Two of these hold the ends of four bent ion-guide rods in a vacuum chamber, 800 a year. Datum is the ion axis. The rods are 4 mm thick, centred on the corners of an 8 mm square, and carry up to 1.4 kV at 1 MHz; no insulator may lie between them and the ions. Rod ends lie 5.5 mm beyond each mount's mid-plane.

The earthed bed is 39 mm below the axis, with M4 threads 35 mm to either side. A 3 mm dowel stands 6 mm out of it, 28 mm to the left, at each mount. The first mount must be fixed in both directions, the second only sideways; it faces the first, turned by 180°. There is room for 8 mm either side of the mid-plane, 43 mm to each side and 46 mm upwards. A metal nose near 350 °C ends 8 mm before the first mount's mid-plane.

At 1.4 kV and 1 MHz the mount must insulate with little loss and little outgassing, so it is PTFE, milled from 14 mm plate. The rods sit in 4.2 mm seats, 12.5 mm deep, whose floors stop their ends.

A 10 mm bore along the axis cuts into all four seats and lays the rods bare towards the ions. The mouth it leaves in each seat is 3.7 mm wide, so a 4 mm rod cannot fall through. At 250 °C PTFE has grown by 3.9% and the mouth is 3.8 mm wide, against 4.02 mm for the stainless rod, which still cannot drop out. A 10.5 mm bore would leave a mouth of 3.9 mm, which holds the rod only while the mount is cold: at 250 °C it is 4.05 mm wide.

The foot is 80 mm wide and 8 mm thick, with two 4.5 mm screw holes. It has a 3.02 mm round hole on one side and a slot of the same width, 2 mm longer along the axis, on the other. Turned round, the second mount puts its slot over the dowel, so one part serves both ends and the rods' length can vary.

PTFE is good to about 260 °C. The first mount's face beside the hot nose has to be measured.

CAD program (CadQuery, mm):

```python
"""Ion guide mount."""

import cadquery as cq

CLEARANCE = {2.2: 2.6, 2.5: 2.9, 3: 3.4, 4: 4.5, 5: 5.5, 6: 6.6}

ION_Z = 315
GUIDE_ROD = 4
GUIDE_PITCH = 8
BED = 276
MOUNT_THICK, MOUNT_HALF, MOUNT_FOOT, MOUNT_PITCH = 14, 23.5, 8, 70
DOWEL_SLIP = 3.02
DOWEL_PITCH = 56
SEAT_DEPTH = 12.5
GUIDE_BORE = 10  # at 10.5 the hot seats could let the rods drop out
MOUNT_BASE = BED - ION_Z


def mount_outline():
    """The mount's outline across the ion axis, which runs through its origin."""
    half, foot = MOUNT_PITCH / 2 + 5, MOUNT_BASE + MOUNT_FOOT
    side = [(half, MOUNT_BASE), (half, foot), (MOUNT_HALF, foot), (MOUNT_HALF, MOUNT_HALF)]
    return cq.Workplane("XZ").polyline(side + [(-x, z) for x, z in reversed(side)]).close()


def mount_body():
    foot = MOUNT_BASE + MOUNT_FOOT
    inner_corners = cq.selectors.BoxSelector(
        (-MOUNT_HALF - 1, -1, foot - 1), (MOUNT_HALF + 1, 1, foot + 1)
    )
    return (
        mount_outline()
        .extrude(MOUNT_THICK / 2, both=True)
        .edges("|Y and >Z")
        .chamfer(3)
        .edges(inner_corners)
        .fillet(2.1)
        .copyWorkplane(cq.Workplane("XY", origin=(0, 0, MOUNT_BASE)))
        .pushPoints([(-MOUNT_PITCH / 2, 0), (MOUNT_PITCH / 2, 0)])
        .circle(CLEARANCE[4] / 2)
        .cutBlind(MOUNT_FOOT)
        .copyWorkplane(cq.Workplane("XY", origin=(0, 0, MOUNT_BASE)))
        .pushPoints([(-DOWEL_PITCH / 2, 0)])
        .circle(DOWEL_SLIP / 2)
        .cutBlind(MOUNT_FOOT + 0.5)
        .copyWorkplane(cq.Workplane("XY", origin=(0, 0, MOUNT_BASE)))
        .pushPoints([(DOWEL_PITCH / 2, 0)])
        .slot2D(DOWEL_SLIP + 2, DOWEL_SLIP, 90)
        .cutBlind(MOUNT_FOOT + 0.5)
    )


face = MOUNT_THICK / 2
result = (
    mount_body()
    .copyWorkplane(cq.Workplane("XZ", origin=(0, face, 0)))
    .rarray(GUIDE_PITCH, GUIDE_PITCH, 2, 2)
    .circle((GUIDE_ROD + 0.2) / 2)
    .cutBlind(SEAT_DEPTH)
    .copyWorkplane(cq.Workplane("XZ", origin=(0, face, 0)))
    .circle(GUIDE_BORE / 2)
    .cutBlind(MOUNT_THICK)
)
```
